Please draw the deck that sits over the battery of a small robot. It holds the cell down, carries the main board and keeps the speaker pressed on its foam.

All from the body's axis and the table (z 0), in mm. Four chassis posts, about 6.4 across at the top, end at z 44.7, at (±15, 20.5) and (±16, −20), cored for 2.5 mm screws. The cell, 18.6 x 69 and 48 g, lies along y with its centre at z 34; cradles hold it beyond y ±24. Two foam pads, 12 x 14 and 2 thick, go on top of it at y ±17 and want 0.6 of squeeze.

The speaker lies under the cell, its steel rim facing up at z 18.55, between radius 15.3 and 18. The main board, 80 across, has its underside at z 52, with screws at radius 24, at 90°, 210° and 330°, and a 2.4 locating hole at (−26, 0).

The robot gets slapped and turned over. 3,000 a year.

One ABS moulding does all three jobs. Its deck is a 2 mm disc, 64 mm across, resting on the posts at z 44.7. That is 1.4 mm above the cell, so the 2 mm pads are squeezed by the 0.6 mm asked. A rim 2 mm high stiffens the deck.

Short collars underneath centre it on the posts. Two cheeks, 9 mm deep, stand beside the cell between its cradles and keep it from shifting sideways.

Four legs press the speaker's rim down. They stand at radius 16.7 on the diagonals, where they clear the cell by about 1.1 mm, and taper from 3.1 mm for the mould.

On top, three bosses lift the board to z 52. A stepped peg at (−26, 0) passes through its hole, so it can go on only one way.

Parting at the deck's underside lets all of it draw straight.

CAD program (CadQuery, mm):

```python
"""Cell bridge."""

import math
import cadquery as cq

SKIRT_FLANGE_Z = 12
SKIRT_FLANGE_T = 2
WALL, RIB, DRAFT, ROOT = 2, 1.4, 1, 0.5  # ROOT: the radius at the foot of ribs and bosses
PILOT_D, CLEAR_D, BOSS_D, LEAD_IN = 2.1, 2.9, 5.5, 0.4
FLOOR_Z = SKIRT_FLANGE_Z + SKIRT_FLANGE_T
FLOOR_TOP = FLOOR_Z + WALL
POSTS = [(-15, 20.5), (15, 20.5), (-16, -20), (16, -20)]  # uneven, so the bridge fits one way only
POST_D = 7.4
PEG_D = 2
COLLAR_H = 1.5
CELL_D = 18.6
CELL_Z = 34
CRADLE_D = 19
PAD_T = 2
PAD_SQUEEZE = 0.6
BRIDGE_Z = CELL_Z + CELL_D / 2 + PAD_T - PAD_SQUEEZE
BRIDGE_D, BRIDGE_RIM, CHEEK_L, CHEEK_H = 64, 2, 28, 9
GASKET_T = 2
GASKET_SQUEEZE = 0.65
LEG_R, LEG_D = 16.7, 3.1  # four legs of the bridge hold the speaker on its gasket
SPEAKER_RIM_H = 0.7
SPEAKER_SHEET = 0.5
SPEAKER_Z = FLOOR_TOP + GASKET_T - GASKET_SQUEEZE
BOARD_T = 1.6
MAIN_Z = 52
MAIN_SCREW_R, MAIN_SCREW_ANGLES, MAIN_PEG = 24, (90, 210, 330), (-26, 0)


def polar(r, angle, z=0):
    return (r * math.cos(math.radians(angle)), r * math.sin(math.radians(angle)), z)


def tan(angle):
    return math.tan(math.radians(angle))


def turned(points, corner=None):
    """A half section turned about Z, with a root radius at the given corner."""
    section = cq.Sketch().polygon([*points, points[0]])
    if corner:
        section = section.vertices(cq.selectors.NearestToPointSelector((*corner, 0))).fillet(ROOT)
    return cq.Workplane("XZ").placeSketch(section).revolve(360, (0, 0, 0), (0, 1, 0))


def boss(d, height):
    """A drafted boss that stands on z = 0, upward or downward, with a rounded root."""
    r, foot = d / 2, math.copysign(0.1, -height)
    return turned(
        [(0, foot), (r + 2 * ROOT, foot), (r + 2 * ROOT, 0), (r, 0), (r - abs(height) * tan(DRAFT), height), (0, height)],
        corner=(r, 0),
    )


def bore(d, depth):
    """A cored hole with its lead-in at z = 0, running upward or downward."""
    lead, end = math.copysign(LEAD_IN, depth), d / 2 - abs(depth) * tan(DRAFT / 2) * 1.1
    return turned([(0, 0), (d / 2 + LEAD_IN, 0), (d / 2, lead), (end, depth), (0, depth)])


def collar(d, height, wall=RIB):
    """A drafted ring round a seat of diameter d, with a rounded root and a lead-in at its free end."""
    lean, lead, foot = abs(height) * tan(DRAFT / 2) * 1.2, math.copysign(LEAD_IN, height), math.copysign(0.1, -height)
    r, out = d / 2, d / 2 + wall
    return turned(
        [
            (r, 0),
            (r, foot),
            (out + 2 * ROOT, foot),
            (out + 2 * ROOT, 0),
            (out, 0),
            (out - lean, height),
            (r + lean + LEAD_IN, height),
            (r + lean, height - lead),
        ],
        corner=(out, 0),
    )


def ring_of(r, angles, z):
    return [polar(r, a, z) for a in angles]


deck = BRIDGE_Z + WALL
rim_top = WALL + BRIDGE_RIM
outer_r, inner_r = BRIDGE_D / 2, BRIDGE_D / 2 - RIB
floor_r = inner_r - BRIDGE_RIM * tan(DRAFT)
bridge = turned(
    [(0, 0), (outer_r, 0), (outer_r - rim_top * tan(DRAFT), rim_top), (inner_r, rim_top), (floor_r, WALL), (0, WALL)],
    corner=(floor_r, WALL),
).translate((0, 0, BRIDGE_Z))

# cheeks beside the cell
cheek_lean = 2 * CHEEK_H * tan(DRAFT)
cheek = (
    cq.Workplane("XY", origin=(0, 0, BRIDGE_Z))
    .rect(RIB, CHEEK_L)
    .workplane(offset=-CHEEK_H)
    .rect(RIB - cheek_lean, CHEEK_L - cheek_lean)
    .loft()
)
for side in (-1, 1):
    bridge = bridge.union(cheek.translate((side * (CRADLE_D + RIB) / 2, 0, 0)))
bridge = (
    bridge.edges()
    .filter(lambda e: e.geomType() != "CIRCLE" and abs(e.Center().z - BRIDGE_Z) < 0.1)
    .fillet(ROOT)
)

for x, y in POSTS:
    bridge = bridge.union(collar(POST_D - 0.6, -COLLAR_H).translate((x, y, BRIDGE_Z)))
for at in ring_of(LEG_R, range(45, 360, 90), BRIDGE_Z):
    bridge = bridge.union(boss(LEG_D, SPEAKER_Z + SPEAKER_RIM_H + SPEAKER_SHEET - BRIDGE_Z).translate(at))
for at in ring_of(MAIN_SCREW_R, MAIN_SCREW_ANGLES, deck):
    bridge = bridge.union(boss(BOSS_D, MAIN_Z - deck).translate(at))
for at in ring_of(MAIN_SCREW_R, MAIN_SCREW_ANGLES, MAIN_Z):
    bridge = bridge.cut(bore(PILOT_D, BRIDGE_Z - MAIN_Z).translate(at))

# clocks the main board
peg = cq.Workplane("XY").circle((PEG_D + 0.1) / 2).extrude(MAIN_Z + BOARD_T - deck, taper=DRAFT)
bridge = bridge.union(boss(PEG_D + 1.2, MAIN_Z - deck).translate((*MAIN_PEG, deck)))
bridge = bridge.union(peg.translate((*MAIN_PEG, deck)))

bridge = bridge.cut(
    cq.Workplane("XY", origin=(0, 0, BRIDGE_Z)).pushPoints(POSTS).circle(CLEAR_D / 2).extrude(WALL)
)

result = bridge
```
